Each of the two wiping pads of a window robot is turned by a worm. This part takes the torque from the worm to the pad. Heights are along its axis from the lower bearing's lower face.

- Worm: steel, one right-hand start, module 1, outside 11 mm, root 6.5 mm, flanks at 20° in its axial section, thread 16 mm long and centred on this axis; its own axis at height 22.5 mm, 24.5 mm from this axis. It is laid in from above, after this part.
- Ratio 40:1.
- Bearings: 15 × 24 × 5 mm at 0 to 5 mm, 17 × 26 × 5 mm at 15 to 20 mm.
- Pad wheel from below: a 10 mm hexagon up to 8 mm, and a 3.5 mm thread-forming screw whose tip reaches 17 mm. Its shoulder meets the lower bearing's inner ring at 0.
- Room: radius 22.3 mm, roof at 27.5 mm. From below, the bearings' housing, 29.2 mm across, reaches 20 mm, and a wall under the worm reaches 17 mm.
- Torque 1.15 N m, peak 1.9, both ways, 70 rpm, greased.
- 200,000 a year.

Forty teeth of module 1 give a 40 mm pitch circle, which with the worm's 4.5 mm fills the 24.5 mm. The teeth carry 1.15/0.020 = 58 N, and 95 N at the peak.

Acetal runs well on greased steel and moulds to size. A plain helical gear would touch the worm at a point; a full throat would neither leave a straight mould nor let the worm in from above. So I throat only the lower half: the teeth wrap the worm from below along lines and run out straight above. The face is 8 mm wide and the outside 43 mm.

The hub is part of the same moulding. Its bearing seats start 0.03 mm oversize and tighten with the draft. It ends at 0.6 mm, short of the bearing's face, so that the pad's screw clamps the inner ring against the hub's shoulder. The socket is 10.15 mm across flats at its mouth, and above it a 2.8 mm pilot takes the screw. A 2.4 mm web joins rim and hub.

The model, in CadQuery:

```python
"""Worm wheel. A half-throated wheel: its teeth wrap the worm from below and touch it along lines, and are open above, where the mould leaves and the worm is laid in.

The hollow hub has seats for two bearings and a hexagon socket for the pad wheel.
Z = 0 lies on the pane, 12.5 mm below the lower bearing's lower face."""

import math
import cadquery as cq

DRAFT = 0.6
WALL = 2
PILOT_BITE = 4
AXIS_Z = 35  # the worm's axis
WORM_MODULE, WHEEL_TEETH, WORM_PITCH_D, WORM_BACKLASH = 1, 40, 9, 0.1
FLANK_SLOPE = math.tan(math.radians(20))
WORM_LEAD, WORM_D, WORM_ROOT_D = math.pi * WORM_MODULE, WORM_PITCH_D + 2 * WORM_MODULE, WORM_PITCH_D - 2.5 * WORM_MODULE
WHEEL_PITCH_R, WHEEL_FACE, TIP_PLAY = WORM_MODULE * WHEEL_TEETH / 2, 8, WORM_MODULE / 4
WHEEL_OUTSIDE_R = WHEEL_PITCH_R + 1.5 * WORM_MODULE
WORM_Y = WHEEL_PITCH_R + WORM_PITCH_D / 2
WORM_HALF = 8
LOW_BEARING = (15, 24, 5)
TOP_BEARING = (17, 26, 5)
WEB_T = 2.4
LOW_BEARING_Z = 12.5
TOP_BEARING_Z = 27.5
HUB_PRESS = 0.03  # at the start of each seat on the hub; its draft brings it to 0.12
LIP_Z = LOW_BEARING_Z + LOW_BEARING[2]
TOWER_TOP = TOP_BEARING_Z + TOP_BEARING[2]
HEX_AF = 10
HEX_TOP = 20.5
HUB_END_Z = LOW_BEARING_Z + 0.6


def lean(height, draft=DRAFT):
    return abs(height) * math.tan(math.radians(draft))


def polar(r, degrees):
    return r * math.cos(math.radians(degrees)), r * math.sin(math.radians(degrees))


def pilot(mouth, floor, d):
    """The cored hole for a thread-forming screw, d across where the thread bites."""
    r = d / 2 + lean(PILOT_BITE)
    return cq.Solid.makeCone(r, r - lean(floor - mouth), floor - mouth, cq.Vector(0, 0, mouth))


def lead_in(d, z, size=0.4):
    """A cone that breaks the mouth of a bore."""
    return cq.Solid.makeCone(d / 2 + size, d / 2 - size, 2 * size, cq.Vector(0, 0, z))


def turned(*points):
    """The solid that a profile of (r, z) sweeps round Z."""
    return cq.Workplane("XZ").polyline(points).close().revolve(360, (0, 0, 0), (0, 1, 0))


def hexagon(across, root, tip):
    corners_d = across / math.cos(math.radians(30))
    return cq.Workplane("XY", origin=(0, 0, root)).polygon(6, corners_d).extrude(tip - root, taper=DRAFT)


def wheel_flank(r, z, side):
    """The angle from a gap's middle that the worm's thread sweeps out at the radius r, z over the worm's axis.

    Each flank follows the worm up to the height where it stands parallel to the wheel's axis, and runs on straight from there.
    """
    rise = WORM_LEAD / (2 * math.pi)
    z, swept = min(z, -side * rise / FLANK_SLOPE), []
    for x in (k * WORM_HALF / 100 for k in range(-100, 101)):
        u = WORM_Y - math.sqrt(r**2 - x**2)
        half = WORM_LEAD / 4 + WORM_BACKLASH / 2 + (WORM_PITCH_D / 2 - math.hypot(u, z)) * FLANK_SLOPE
        swept.append(side * math.asin(x / r) + (half - side * (x + rise * math.atan2(z, u))) / WHEEL_PITCH_R)
    return side * math.degrees(max(swept))


def tooth_gap(sections=12):
    """One gap of the worm wheel, on Y."""
    wires = []
    for z in ((WHEEL_FACE + 0.4) * (k / (sections - 1) - 0.5) for k in range(sections)):
        root = WORM_Y - math.sqrt((WORM_D / 2 + TIP_PLAY) ** 2 - min(z, 0) ** 2)
        radii = [root + depth * WORM_MODULE for depth in (0, 1.2, 2.6)]
        right, left = ([polar(r, 90 - wheel_flank(r, z, side)) for r in radii[::side]] for side in (1, -1))
        wires.append(
            cq.Workplane("XY", origin=(0, 0, AXIS_Z + z))
            .moveTo(*right[0])
            .threePointArc(right[1], right[2])
            .lineTo(*left[0])
            .threePointArc(left[1], left[2])
            .close()
            .val()
        )
    return cq.Solid.makeLoft(wires)


low, top, under, over = AXIS_Z - WHEEL_FACE / 2, AXIS_Z + WHEEL_FACE / 2, AXIS_Z - WEB_T / 2, AXIS_Z + WEB_T / 2
throat, rim, floor = WORM_ROOT_D / 2 + TIP_PLAY, WHEEL_PITCH_R - 1.25 * WORM_MODULE - 2.2, HEX_TOP + 0.5
small, large = (LOW_BEARING[0] + HUB_PRESS) / 2, (TOP_BEARING[0] + HUB_PRESS) / 2

wheel = (
    cq.Workplane("XZ")
    .moveTo(WHEEL_OUTSIDE_R, AXIS_Z - math.sqrt(throat**2 - (WORM_Y - WHEEL_OUTSIDE_R) ** 2))
    .radiusArc((WORM_Y - throat, AXIS_Z), throat)
    .lineTo(WORM_Y - throat - lean(top - AXIS_Z), top)
    .lineTo(rim + 0.1, top)
    .lineTo(rim, over)
    .lineTo(0, over)
    .lineTo(0, under)
    .lineTo(rim, under)
    .lineTo(rim + 0.1, low)
    .lineTo(WHEEL_OUTSIDE_R, low)
    .close()
    .revolve(360, (0, 0, 0), (0, 1, 0))
)

gap = tooth_gap()
gaps = cq.Workplane("XY").polarArray(0, 180 / WHEEL_TEETH, 360, WHEEL_TEETH).eachpoint(lambda loc: gap.moved(loc))

hub = turned(
    (0, HUB_END_Z), (small - 0.3, HUB_END_Z), (small, HUB_END_Z + 0.6), (small + lean(LIP_Z - HUB_END_Z - 0.6), LIP_Z), (large - 0.3, LIP_Z),
    (large - 0.15, TOP_BEARING_Z), (large, TOP_BEARING_Z + 0.6), (large + lean(TOP_BEARING[2] - 0.6), TOWER_TOP), (large + 1, TOWER_TOP), (large + 1.05, AXIS_Z), (0, AXIS_Z),
)
hollow = turned((0, over), (0, TOWER_TOP), (3.1, TOWER_TOP), (3.25, floor + WALL), (6.2, floor + WALL), (6.6, over))

result = (
    wheel.cut(gaps)
    .union(hub)
    .cut(hollow)
    .cut(hexagon(HEX_AF + 0.15, HUB_END_Z, floor))
    .cut(lead_in(HEX_AF + 0.8, HUB_END_Z, size=0.5))
    .cut(pilot(floor, TOWER_TOP - 1.8, 2.8))
)
```
